Inside a buoy's sealed plastic box, this part carries the electronics, so that they can be wired on the bench and lifted in or out as one. The box is 270 × 370 mm inside; from its centre, six M4 bosses stand at x = ±118 and y = −168, −20 and 168. A battery of 181 × 167 mm rests on foam pads on the box's floor, centred at y = −80, and rises past this part; its strap is screwed down at x = ±112. On the +x wall, two connectors at y = −125 and 40 reach in to x = 119, with nuts 22 mm across corners. Four cable glands at y = 70, 100, 130 and 160 and a breather at y = −45 share that wall, and their locknuts reach in to x = 130. All seven sit above this part. A charge controller, modem, regulator, fuse holder and a 110 × 80 mm circuit board need M4 or M3 threads. The battery weighs 2.2 kg, and the buoy may be laid on its side. 30 a year.

Everything mounts in one plane, so this is a flat sheet of 2 mm 5052, laser-cut. It stays bare, because the box is sealed and dry.

At 260 × 360 it has 5 mm to the box's wall on every side. Six 4.5 mm holes meet the bosses.

The battery passes through a window of 185 × 171, 2 mm clear all round, so with the buoy upright its weight bears on the floor and not on the sheet. The window leaves 37.5 mm of sheet on either side, wide enough for the strap's screws.

Two notches in the +x edge, 24 wide and 14 deep, end at x = 116. They clear the connectors' inner ends by 3 mm, so the loaded plate lifts straight past them. The five locknuts on that wall leave it no such room: they end at x = 130, flush with its edge. So it goes in before the battery and comes out after it, held 2 to 3 mm toward −x, where it has 5 mm to spare.

Two millimetres is too thin to tap well for M4. Twelve 5.4 mm holes take clinch nuts for modules and strap, and four of 4.2 take standoffs for the board, so every screw goes in from above.

The hole nearest the edge sets the modem's place. An M4 clinch nut needs 6.9 mm from its centre to the edge, or the edge bulges and the nut holds poorly. With the modem at y = 145, in line with the glands of its two antenna leads at 130 and 160, its outer hole would have only 6 mm. So the modem sits at y = 143, which puts that hole at y = 172 and gives it 8 mm; the leads are flexible and take up the 2 mm.

The model, in build123d:

```python
"""Mounting plate."""

from build123d import *

THIN = 2
CLEAR = {3: 3.4, 4: 4.5, 5: 5.5, 6: 6.6}  # clearance holes
SHEET_R = 3
BOSSES = [(x, y) for x in (-118, 118) for y in (-168, -20, 168)]
INLETS = {"panel": -125, "sonde": 40}
MOUNT_W = 260
MOUNT_L = 360
MOUNT_NOTCH = (28, 24)
BATTERY = (181, 167, 77)
BATTERY_Y = -80
BATTERY_PLAY = 2
STRAP_SCREW = 112
UNITS = {  # middle, body, screws
    "controller": ((-62, 126), (100, 66, 26), [(x, y) for x in (-57, 57) for y in (-22, 22)]),
    "modem": ((42, 143), (64, 46, 24), [(-15, -29), (15, 29)]),  # its outer clinch nut needs 6.9 to the sheet's edge, and has 8
    "regulator": ((-48, 48), (46, 30, 18), [(-30, 0), (30, 0)]),
    "fuse": ((-108, 42), (20, 40, 20), [(0, -27), (0, 27)]),
}
UNIT_SCREWS = [(at[0] + x, at[1] + y) for at, _, holes in UNITS.values() for x, y in holes]
STRAP_SCREWS = [(-STRAP_SCREW, BATTERY_Y), (STRAP_SCREW, BATTERY_Y)]
CLINCH = {4: (5.4, 7.9, 2), 5: (6.4, 8.7, 2), 6: (8.7, 11, 4)}  # hole, body, height
LOGGER_AT = (56, 66)
STANDOFF_D = 4.2
LOGGER_HOLES = [(x, y) for x in (-50, 50) for y in (-35, 35)]
CUT = Mode.SUBTRACT

with BuildPart() as part:
    with BuildSketch():
        RectangleRounded(MOUNT_W, MOUNT_L, 8)
        with Locations((0, BATTERY_Y)):  # takes a battery 2 over its size; the strap and the pads hold it
            RectangleRounded(BATTERY[0] + 2 * BATTERY_PLAY, BATTERY[1] + 2 * BATTERY_PLAY, SHEET_R, mode=CUT)
        with Locations(*[(MOUNT_W / 2, y) for y in INLETS.values()]):  # lifts out past the sockets' tails
            RectangleRounded(*MOUNT_NOTCH, SHEET_R, mode=CUT)
        with Locations(*BOSSES):
            Circle(CLEAR[4] / 2, mode=CUT)
        with Locations(*UNIT_SCREWS, *STRAP_SCREWS):
            Circle(CLINCH[4][0] / 2, mode=CUT)
        with Locations(LOGGER_AT):
            with Locations(*LOGGER_HOLES):
                Circle(STANDOFF_D / 2, mode=CUT)
    extrude(amount=THIN)

result = part.part
```
